- Lever of an angular gripper: a link swings it, a finger rides on it.
- Datum: pivot axis and the jaw's middle plane; x outward, z toward the finger, mm.
- Pivot: 5 mm shaft that turns with the jaw, with a collar 6 across and 1 thick that must not stand out.
- Side plates 18 apart, with a 0.2 shim on each side.
- Link: 10 wide, eye radius 2.5, on a fixed 3 mm pin, 16 long with 0.3 chamfers, at x 1.7, z −5.2. It reaches inward and swings with the jaw.
- Finger: foot 11.4 wide, against a face at x 1.7, from z 7 up; M2.5 screws at z 9.8 and 15.3. Some users fit fingers on the inner side instead.
- Housing below the pivot: hollow of radius 8.2.
- Swing: 90 degrees out, 3 in.
- Worst load: 275 N outward at z 39.5, 2,200 N from the link.
- 1,200 a year, light dust.

The link's push has to pass through thin fork arms, so the jaw is milled from quenched and tempered 42CrMo4 and nickel plated.

It is 17.5 mm wide, ground on both sides, which leaves 0.1 mm of play between the shims. The fork is 10.1 mm wide, and each arm 3.7 mm. The pin ends short of the jaw's sides; with its chamfers off, it bears on 2.65 mm of each arm, at 2,200 / (2 × 2.65 × 3) = 138 MPa. Both bores are reamed as a pair, since their distance sets the leverage. The pin's is 2.98 mm, for a press fit.

The heel is round, radius 8 mm, and turns in the housing's hollow with 0.2 mm to spare. A recess on each side hides the shaft's collar, so the jaw fits left or right.

The finger's groove is 11.5 mm wide and 3.8 mm deep, so its walls keep the finger from twisting. Round reliefs in its corners let a square foot seat. A second groove serves the inner face.

CAD program (FreeCAD, mm):

```python
"""Jaw. Origin: on the pivot; +x is outward."""

from math import acos, atan2, cos, hypot, radians, sin, sqrt

import FreeCAD as App
import Part
from FreeCAD import Vector

EDGE, THREAD_LEAD = 0.3, 0.2  # edge break and lead-in chamfers
BODY_W = 60
PIVOT_X, PIVOT_Z = 24.5, 44
CRANK, CRANK_ANGLE = 5.5, 18  # the link pin, from straight under the pivot outward
FORK_W = 10.1
PIN_SEAT_D = 2.98
JAW_W, JAW_INNER_X = 17.5, 15.3
JAW_TOP = 61.3
HEEL_R, JAW_WAIST = 8, 3  # the heel is round, to turn in the housing's hollow
FORK_R, FORK_CENTRE = 16, (-5, -15.5)  # floor of the fork, from the pivot
GROOVE_W, GROOVE_DEPTH, RELIEF_D, RELIEF_INSET = 11.5, 3.8, 3.2, 1
SHAFT_D = 5
COLLAR_T = 1
COLLAR_SEAT_D = 6.5
SEAT_X = BODY_W / 2 - GROOVE_DEPTH
FOOT_Z = 51
FINGER_THREAD = 2.5
FINGER_SCREW_H = (2.8, 8.3)

X, Y = Vector(1, 0, 0), Vector(0, 1, 0)


def crank_pin(swing):
    """(x, z) of the link pin in the right jaw, opened by so many degrees."""
    lean = radians(CRANK_ANGLE - swing)
    return PIVOT_X + CRANK * sin(lean), PIVOT_Z - CRANK * cos(lean)


CRANK_X, CRANK_Z = crank_pin(0)
SIDES = (1, -1)


def hole(d, depth, mouth, direction, lead=EDGE):
    """A hole from its mouth along direction, with a chamfer at its mouth."""
    bore = Part.makeCylinder(d / 2, depth, mouth, direction)
    return bore.fuse(Part.makeCone(d / 2 + lead, d / 2, lead, mouth, direction))


def jaw_outline(y):
    """The jaw's side view, as a face at y."""
    outer, inner, top = BODY_W / 2 - PIVOT_X, JAW_INNER_X - PIVOT_X, JAW_TOP - PIVOT_Z
    touch = atan2(JAW_WAIST, inner) + acos(HEEL_R / hypot(inner, JAW_WAIST))
    heel_in = Vector(HEEL_R * cos(touch), y, HEEL_R * sin(touch))
    heel_out = Vector(outer, y, -sqrt(HEEL_R**2 - outer**2))
    sides = Part.makePolygon([
        heel_out,
        Vector(outer, y, top - EDGE),
        Vector(outer - EDGE, y, top),
        Vector(inner + EDGE, y, top),
        Vector(inner, y, top - EDGE),
        Vector(inner, y, JAW_WAIST),
        heel_in,
    ])
    heel = Part.Arc(heel_in, Vector(0, y, -HEEL_R), heel_out).toShape()
    return Part.Face(Part.Wire(sides.Edges + [heel]))


groove_end = FOOT_Z - PIVOT_Z
jaw = jaw_outline(-JAW_W / 2).extrude(Y * JAW_W)

# fork for the link
jaw = jaw.cut(Part.makeCylinder(FORK_R, FORK_W, Vector(FORK_CENTRE[0], -FORK_W / 2, FORK_CENTRE[1]), Y))

# seats of the shaft and the link pin, alike on both sides
jaw = jaw.cut(Part.makeCylinder(SHAFT_D / 2, JAW_W, Vector(0, -JAW_W / 2, 0), Y))
for s in SIDES:
    face_y = s * JAW_W / 2
    inward = Vector(0, -s, 0)
    jaw = jaw.cut(Part.makeCylinder(COLLAR_SEAT_D / 2, COLLAR_T, Vector(0, face_y, 0), inward))
    pin = Vector(CRANK_X - PIVOT_X, face_y, CRANK_Z - PIVOT_Z)
    jaw = jaw.cut(hole(PIN_SEAT_D, JAW_W / 2, pin, inward))

# a finger groove with corner reliefs in the outer and in the inner face
for x in (SEAT_X - PIVOT_X, JAW_INNER_X - PIVOT_X):
    groove = Part.makeBox(GROOVE_DEPTH, GROOVE_W, JAW_TOP - FOOT_Z, Vector(x, -GROOVE_W / 2, groove_end))
    reliefs = [
        Part.makeCylinder(
            RELIEF_D / 2,
            GROOVE_DEPTH,
            Vector(x, s * (GROOVE_W / 2 - RELIEF_INSET), groove_end + RELIEF_INSET),
            X,
        )
        for s in SIDES
    ]
    jaw = jaw.cut(groove.multiFuse(reliefs).removeSplitter())
for h in FINGER_SCREW_H:
    seat = Vector(SEAT_X - PIVOT_X, 0, groove_end + h)
    jaw = jaw.cut(hole(FINGER_THREAD, SEAT_X - JAW_INNER_X, seat, -X, lead=THREAD_LEAD))

result = jaw.removeSplitter()
Part.show(result)
```
